A site machine of about 1,460 kg is lifted by four swivel eyes screwed into its thin sheet sides. The sheet is too thin to hold a thread, so something behind it must.

- Eye: M12 stud, reaching 17 mm inward from the sheet's outer face.
- Sheet: 5 mm thick at the two rear places and 3 mm at the two front ones, structural steel, with a 13 mm clearance hole on the stud's axis.
- Load: two eyes may carry everything, so 7.2 kN each, in any direction.
- The back of the sheet is reachable only before the machine is closed up; afterwards the eye must screw in from outside.
- Outdoor use.
- 400 a year, one design for all four places.

The stud needs a fixed thread behind the sheet. A welded S355 disc gives that, and nobody has to hold a nut when an eye is changed. It is laser-cut from 12 mm plate, tapped M12 and painted with the weldment.

Twelve millimetres is one thread diameter of engagement. Behind 5 mm sheet the stud ends flush with the disc (5 + 12 = 17 mm); behind 3 mm sheet it stands 2 mm proud, which does no harm. At 7.2 kN the thread's shear is about 7,200 / (π x 12 x 12 x 0.75) = 21 MPa.

The disc is 50 mm across. That leaves 18.5 mm of bearing all round the 13 mm hole and a 157 mm rim for the weld, so the pull spreads into the sheet. Being round, it needs no orientation in the jig.

CAD program (build123d, mm):

```python
"""Eye pad."""

from build123d import *

SHEET = 5
CUT = Mode.SUBTRACT


def level(z):
    """Sketch plane in x and y; extrudes upward."""
    return Plane.XY.offset(z)


def disc(d, *centres):
    with BuildSketch() as s:
        with Locations(*(centres or [(0, 0)])):
            Circle(d / 2)
    return s.sketch


def window(plane, sketch, depth=3000):
    """Cuts the sketch to that depth on both sides of its plane."""
    extrude(plane * sketch, depth, both=True, mode=CUT)


def holes(plane, d, centres, depth=3000):
    window(plane, disc(d, *centres), depth)


with BuildPart() as p:  # behind the sheet; z = 0 is the outer face of the 5 mm sheet
    extrude(level(-SHEET - 12) * disc(50), 12)
    holes(Plane.XY, 12, [(0, 0)])

result = p.part
```
